- Covers the underside of a robot's elbow and anchors the cable loom that enters there.
- It hangs under a flat plate. Datum: the elbow axis on the plate's underside; x toward the forearm.
- Plate outline: a 19 mm radius round the axis at the rear, then corners at (−4, −45), (59, −45), (59, 5) and (45, 5). Stay within its edge, since fingers need the gap when the arm folds.
- M2.5 threads in the plate at (3, −23) and (42, −37).
- Loom: 14 mm, entering from below at (16, −32), under a lead hole in the plate, whose own grommet stands 1 mm down. Its grommet needs a 17 mm hole in a 2 mm wall. With the tie behind it, it reaches 5.5 mm in from the outer face.
- Screw heads 1.4 mm high stand round the axis. Two more, 5.7 mm across and 1.65 mm high, stand at (54, 0) and (54, −40), and a stop pin's end stands out 1 mm at (11.5, −20).
- A snag may pull the loom with 30 N.
- Five a year, in plaster dust.

This is a shallow box with an odd outline, and five a year don't pay for a mould. I print it in resin with its open side up, so the inside needs no supports.

The outline follows the plate's edge exactly, which closes the underside and takes nothing from the finger gap. The tray is 9 mm deep: grommet and tie use 5.5 mm, the lip of the plate's grommet takes 1 mm, and the other 2.5 mm let the leads pass up into the plate. The walls are 1.5 mm thick, which clears the two screw heads at the front by 0.65 mm. The floor is 2 mm, as the grommet asks, with a 17 mm hole under the lead hole. A snag pulls the tie against the grommet and floor, not against a plug.

Two 8.6 mm posts rise to the plate and carry the screws' grip straight through. The heads sink into 5.2 mm wells from below, leaving 3.5 mm of resin under them. A 0.8 mm chamfer softens the lower edge.

The model, in FreeCAD:

```python
"""Elbow tray. Takes the loom's end under the lower elbow plate."""

import FreeCAD as App
import Part
from FreeCAD import Vector
import math

FORE_OFFSET = 20
CLEAR = {2: 2.2, 2.5: 2.7, 3: 3.4, 4: 4.5, 5: 5.5}
WALL = 2
LOOM_D = 14
FORK_HALF = 25
FORK_R = 19
FORK_BACK = -4
BLOCK_X = 50
ELBOW_BLOCK_T = 9
FORK_FRONT = BLOCK_X + ELBOW_BLOCK_T
LOOM_AT = (16, -32)
LID_HOLES = [(3, -23), (42, -37)]
TRAY_H, TRAY_WALL = 9, 1.5


def polar(r, angle):
    return Vector(r * math.cos(math.radians(angle)), r * math.sin(math.radians(angle)), 0)


def pegs(points, d, z0, z1):
    return [Part.makeCylinder(d / 2, z1 - z0, Vector(x, y, z0)) for x, y in points]


def prism(face, z0, z1):
    return face.translated(Vector(0, 0, z0)).extrude(Vector(0, 0, z1 - z0))


def fillet_polyline(points, radius):
    """Edges along the points, with the corners between the ends rounded."""
    edges = []
    start = points[0]
    for before, corner, after in zip(points, points[1:], points[2:]):
        u = (before - corner).normalize()
        v = (after - corner).normalize()
        half = u.getAngle(v) / 2
        p = corner + u * (radius / math.tan(half))
        q = corner + v * (radius / math.tan(half))
        mid = corner + (u + v).normalize() * (radius / math.sin(half) - radius)
        edges.append(Part.LineSegment(start, p).toShape())
        edges.append(Part.Arc(p, mid, q).toShape())
        start = q
    edges.append(Part.LineSegment(start, points[-1]).toShape())
    return edges


def fork_outline(inset=0):
    inner, outer = FORK_HALF - FORE_OFFSET - inset, inset - FORK_HALF - FORE_OFFSET
    r, front, back = FORK_R - inset, FORK_FRONT - inset, FORK_BACK + inset
    edges = fillet_polyline([
        polar(r, 196),
        Vector(back, outer, 0),
        Vector(front, outer, 0),
        Vector(front, inner, 0),
        Vector(FORK_FRONT - 14, inner, 0),
        polar(r, 76),
    ], 2)
    edges.append(Part.Arc(polar(r, 76), polar(r, 135), polar(r, 196)).toShape())
    return Part.Face(Part.Wire(edges))


tray = prism(fork_outline(), -TRAY_H, 0)
tray = tray.makeChamfer(0.8, [e for e in tray.Edges if e.CenterOfMass.z < -TRAY_H + 0.01])
tray = tray.cut(prism(fork_outline(TRAY_WALL), WALL - TRAY_H, 0))
tray = tray.multiFuse(pegs(LID_HOLES, 8.6, 1 - TRAY_H, 0)).removeSplitter()
tray = tray.cut(pegs(LID_HOLES, CLEAR[2.5], -TRAY_H, 0))
tray = tray.cut(pegs(LID_HOLES, 5.2, -TRAY_H, -3.5))
tray = tray.cut(pegs([LOOM_AT], LOOM_D + 3, -TRAY_H, WALL - TRAY_H))

result = tray.removeSplitter()
Part.show(result)
```
